A piston with its rod works both jaws of a miniature air gripper. Lengths are from its rear face.

- It runs in a 10 mm bore with a 10 x 6.5 x 1.4 mm packing. The rear face is also the end stop.
- It carries a ring magnet, 9.5 x 5 x 3 mm, for a position sensor.
- With the piston fully forward, an air hole begins 10.0 mm from the rear face and must not be covered.
- The rod runs through a U-cup for a 4 mm rod. The cup is fitted over the front end and must not be cut.
- A 2 mm cross pin sits at 28.4 mm. Two lever forks pass beside the rod there, with 2.4 mm between them.
- Thrust reaches 71 N and pull 59 N at proof pressure.
- The yearly need is 3,000.

Head, rod and magnet seat share one axis, so I turn them together from 303 stainless. It resists moist air and hardly disturbs the magnet's field. The head is 9.92 mm across and 3.5 mm long, and its front lies at 9.9 mm, just clear of the air hole. Behind it a 4.92 mm spigot carries the magnet and lands on the stop.

The rod is 3.97 mm. At the front, two milled flats leave a tongue 2 mm thick, with 0.2 mm to each fork. Beside the pin hole about 3.5 mm² remains, so the 59 N pull gives 17 MPa.

Square steps at the ends of the flats would cut the U-cup as it goes on. The flats therefore run out in 30° ramps, and the part is tumbled before passivation.

The part in FreeCAD (millimetres):

```python
"""Piston."""

import math

import FreeCAD as App
import Part
from FreeCAD import Vector

SLIDE = 0.08  # play of the head in the bore and of the spigot in the magnet, taken off this part's diameters
LEAD = 0.3  # lead-in chamfer
BREAK = 0.2  # chamfer on edges, small pins and holes
BORE = 10
PIN_D = 2  # cross pin
GLAND_W = 1.3
PACKING_D = 6.5
PACKING_SLOT = 1.8
ROD_D = 4
ROD_UNDER = 0.03
HEAD_L = 3.5
SPIGOT_D, SPIGOT_L = 5, 6.4  # carries the magnet; its rear face lands on the end stop
PIN_AT = 28.4  # centre pin, from the piston's rear face
TONGUE_T, TONGUE_NOSE, TONGUE_BACK = 2, 2, 4.1
TONGUE_RAMP = 30  # the flats run out at this angle, so that the rod seal slides over them
PISTON_L = PIN_AT + TONGUE_NOSE
SHANK_D = ROD_D - ROD_UNDER
PISTON_GLAND = SPIGOT_L + (HEAD_L - PACKING_SLOT) / 2


def turned(u, v, degrees):
    """The point (u, v) turned about the origin."""
    a = math.radians(degrees)
    return u * math.cos(a) - v * math.sin(a), u * math.sin(a) + v * math.cos(a)


def profile(outline, y=0):
    """The face with an outline of (x, z), at the given y."""
    points = [Vector(x, y, z) for x, z in outline]
    return Part.Face(Part.makePolygon(points + points[:1]))


def revolved(outline):
    """Revolves an outline of (radius, length) about the z axis."""
    return profile(outline).revolve(Vector(0, 0, 0), Vector(0, 0, 1), 360)


def gland(at, d, floor, width=GLAND_W):
    """The four corners of a groove in a diameter d."""
    return [(d / 2, at), (floor / 2, at), (floor / 2, at + width), (d / 2, at + width)]


def piston_outline():
    head, spigot, shank, front = BORE - SLIDE, SPIGOT_D - SLIDE, SHANK_D, SPIGOT_L + HEAD_L
    return [(0, 0), (spigot / 2 - LEAD, 0), (spigot / 2, LEAD), (spigot / 2, SPIGOT_L), (head / 2 - BREAK, SPIGOT_L), (head / 2, SPIGOT_L + BREAK),
            *gland(PISTON_GLAND, head, PACKING_D, PACKING_SLOT), (head / 2, front - BREAK), (head / 2 - BREAK, front), (shank / 2, front),
            (shank / 2, PISTON_L - 2 * LEAD), (shank / 2 - LEAD, PISTON_L), (0, PISTON_L)]


piston = revolved(piston_outline())

# two flats leave the tongue, and run out in ramps
root_x, root_z = TONGUE_T / 2, PIN_AT - TONGUE_BACK
du, dv = turned(0, -ROD_D, TONGUE_RAMP)
ramp_x, ramp_z = root_x + du, root_z + dv
flat = profile([(ramp_x, ramp_z), (ramp_x, PISTON_L), (root_x, PISTON_L), (root_x, root_z)], -ROD_D)
flat = flat.extrude(Vector(0, 2 * ROD_D, 0))
piston = piston.cut(flat).cut(flat.mirror(Vector(0, 0, 0), Vector(1, 0, 0)))

# pin hole across the tongue, countersunk at both ends
t, r = TONGUE_T / 2, PIN_D / 2
hole = revolved([(0, -t), (r + BREAK, -t), (r, -t + BREAK), (r, t - BREAK), (r + BREAK, t), (0, t)])
hole.rotate(Vector(0, 0, 0), Vector(0, 1, 0), 90)
hole.translate(Vector(0, 0, PIN_AT))
piston = piston.cut(hole)

result = piston
Part.show(result)
```
